Under the nose of a line-following robot hangs a sensor board, 74.9 x 12.7 x 1 mm, which this part spaces from the deck and supports while a plug is pushed down onto its pins with 16.5 N. In mm from the floor under the axle's middle (x forward, y left, z up), the deck's underside is at z 7.5 and the board's top at z 5.9; the board's rear edge is at x 119, its M2 screws at (121.4,±35.56) and its row of eleven pins at (122.3,-4.8). The deck takes 2.2 x 6.5 mm thread-forming screws at (116.4,10.2) and (116.4,-19.8) and has a pocket 3.8 x 8.2 x 1.2 centred on (114.6,-4.8); everything must stay 2.5 mm off the floor, and 300 are needed yearly.

The board's screws are 71 mm apart, so a push on the pins between them would bend it. A ledge 25 mm long and 1.5 mm thick therefore reaches 2 mm under the board's rear edge, between the two deck screws. If the board pivots on the ledge's tip, the tip carries about 32 N, which gives some 6 MPa at the root.

The plate between deck and board is 1.6 mm thick, as the two heights ask. It stops at x 120.1, short of the pins, and two ears run on to the board's screws. A key, 0.1 mm clear on each side, places the part in the deck's pocket.

The deck screws' heads are sunk 0.5 mm, so that 4.4 mm of thread bites. The ledge's underside stays 3.25 mm off the floor.

It is a solid PLA print made on its back, so that ledge and key need no support.

CAD program (FreeCAD, mm):

```python
"""Sensor spacer. Built in the robot's x and y, the face that meets the board at z = 0. Its ledge takes the push of the ribbon's plug"""

import FreeCAD as App
import Part
from FreeCAD import Vector

M2_HOLE = 2.3
TAPPING_HOLE = 2.4
PEG_X = 116.4
PEG_PITCH = 30
PITCH = 2.54
ARRAY_T = 1
ARRAY_BACK = 119
ARRAY_SCREW_X = 121.4
ARRAY_SCREW_PITCH = 71.12
SPACER_BACK, SPACER_EAR, SPACER_H, SPACER_KEY = 112.8, 5, 1.6, (3.6, 8, 1)
HEAD_ROOM, HEAD_RECESS = 5, 0.5  # the seats of the spacer's screw heads
LEDGE_L, LEDGE_REACH, LEDGE_T, LEDGE_PLAY = PEG_PITCH - HEAD_ROOM, 2, 1.5, 0.15  # under the board's rear edge, beside its header
RISER_AT = (122.3, -4.8)
RISER_SLOT = (4.4, 30.5)


def row(ways, pitch=PITCH):
    """Offsets of evenly spaced pins from their middle."""
    return [(k - (ways - 1) / 2) * pitch for k in range(ways)]


def along_y(at, ways, pitch=PITCH):
    return [(at[0], at[1] + d) for d in row(ways, pitch)]


ARRAY_HOLES = along_y((ARRAY_SCREW_X, 0), 2, ARRAY_SCREW_PITCH)
PEGS_AT = along_y((PEG_X, RISER_AT[1]), 2, PEG_PITCH)

back, rear_edge = SPACER_BACK, ARRAY_BACK - LEDGE_PLAY

# The plate, with a round-ended ear at each screw
front = RISER_AT[0] - RISER_SLOT[0] / 2
middle = ARRAY_SCREW_PITCH / 2
inner, outer = middle - SPACER_EAR / 2, middle + SPACER_EAR / 2
tip = ARRAY_SCREW_X + SPACER_EAR / 2
outline = Part.Wire([
    Part.makePolygon([Vector(back, outer, 0), Vector(back, -outer, 0), Vector(ARRAY_SCREW_X, -outer, 0)]),
    Part.Arc(Vector(ARRAY_SCREW_X, -outer, 0), Vector(tip, -middle, 0), Vector(ARRAY_SCREW_X, -inner, 0)).toShape(),
    Part.makePolygon([
        Vector(ARRAY_SCREW_X, -inner, 0),
        Vector(front, -inner, 0),
        Vector(front, inner, 0),
        Vector(ARRAY_SCREW_X, inner, 0),
    ]),
    Part.Arc(Vector(ARRAY_SCREW_X, inner, 0), Vector(tip, middle, 0), Vector(ARRAY_SCREW_X, outer, 0)).toShape(),
    Part.makePolygon([Vector(ARRAY_SCREW_X, outer, 0), Vector(back, outer, 0)]),
])
plate = Part.Face(outline).extrude(Vector(0, 0, SPACER_H))
plate = plate.cut([Part.makeCylinder(M2_HOLE / 2, SPACER_H, Vector(x, y, 0)) for x, y in ARRAY_HOLES])

# A rib behind the board's rear edge, the ledge that reaches under it, and the key that enters the deck
rib = Part.makeBox(rear_edge - back, 2 * outer, ARRAY_T, Vector(back, -outer, -ARRAY_T))
top, reach = -ARRAY_T - LEDGE_PLAY, ARRAY_BACK + LEDGE_REACH
chamfer = 0.3
hook = [
    (back, 0),
    (back, top - LEDGE_T),
    (reach, top - LEDGE_T),
    (reach, top - chamfer),
    (reach - chamfer, top),
    (rear_edge, top),
    (rear_edge, 0),
    (back, 0),
]
hook_y = RISER_AT[1] - LEDGE_L / 2
ledge = Part.Face(Part.makePolygon([Vector(x, hook_y, z) for x, z in hook])).extrude(Vector(0, LEDGE_L, 0))
key = Part.makeBox(*SPACER_KEY, Vector(back, RISER_AT[1] - SPACER_KEY[1] / 2, SPACER_H))
spacer = plate.multiFuse([rib, ledge, key]).removeSplitter()

# Screw holes; the heads' seats are sunk into the rib, which runs on behind them
cuts = []
for x, y in PEGS_AT:
    cuts.append(Part.makeBox(HEAD_ROOM, HEAD_ROOM, HEAD_RECESS, Vector(x - HEAD_ROOM / 2, y - HEAD_ROOM / 2, -ARRAY_T)))
    cuts.append(Part.makeCylinder(TAPPING_HOLE / 2, ARRAY_T + SPACER_H, Vector(x, y, -ARRAY_T)))
for tool in cuts:
    spacer = spacer.cut(tool)

result = spacer.removeSplitter()
Part.show(result)
```
